- A screed's head hangs from a welded carrier that rolls on a 50 mm steel shaft. The shaft is welded into a back plate, and this part is its second hold, near the shaft's front end.
- Datum: the shaft's axis, at the part's front face.
- The shaft ends 5 mm in front of that face.
- Two upright cheek plates stand parallel to the shaft, with inner faces 42.15 mm to each side of the axis. The part joins both to the shaft.
- The back plate's middle is 48 mm behind this part's middle.
- Load: the raised head bends the shaft with about 960 N m. The two holds take that as a couple, so this one carries 20 kN vertically.
- 200 a year.

A flat rectangle is all this needs, laser-cut from 7.94 mm S355 so that it welds to shaft and cheeks without fuss.

Its width is the full 84.3 mm between the cheeks, so it also sets their spacing in the jig. The 50.3 mm hole slides over the shaft, and the 5 mm of shaft in front leaves a corner for the weld.

The height is free. At 90 mm, about 20 mm of plate remains above and below the hole. Taken as a beam resting on the cheeks, it sees 20,000 x 84.3 / 4 = 421 N m. With the hole taken out, the section has 8,850 mm³, which gives 48 MPa. The rest is margin for a jolt with the head up.

The model, in build123d:

```python
"""Carrier web."""

from build123d import *

THICK = 7.94
ROLL_D = 50
CARRIER_GAP = 84.3
Z = Vector(0, 0, 1)


def outline(*corners):
    """A polygon through (x, y), or (x, y, r) for a round corner."""
    turn = sum(a[0] * b[1] - a[1] * b[0] for a, b in zip(corners, corners[1:] + corners[:1]))
    face = Face(Wire.make_polygon([(c[0], c[1], 0) for c in (corners if turn > 0 else corners[::-1])]))
    for c in corners:
        if len(c) > 2:
            face = face.fillet_2d(c[2], [face.vertices().sort_by_distance((c[0], c[1], 0))[0]])
    return face


def both_sides(*half):
    """The outline that these corners give with their mirror images across x = 0."""
    return outline(*half, *((-c[0], *c[1:]) for c in half[::-1] if c[0]))


def flat_piece(shape, t, *holes):
    """A plate with holes, given as (diameter, [places])."""
    with BuildPart() as plate:
        extrude(shape, amount=t, dir=Z)
        for d, places in holes:
            with Locations(*((x, y, t) for x, y in places)):
                Hole(d / 2)
    return plate.part


result = flat_piece(both_sides((CARRIER_GAP / 2, -45), (CARRIER_GAP / 2, 45)), THICK, (ROLL_D + 0.3, [(0, 0)]))
```
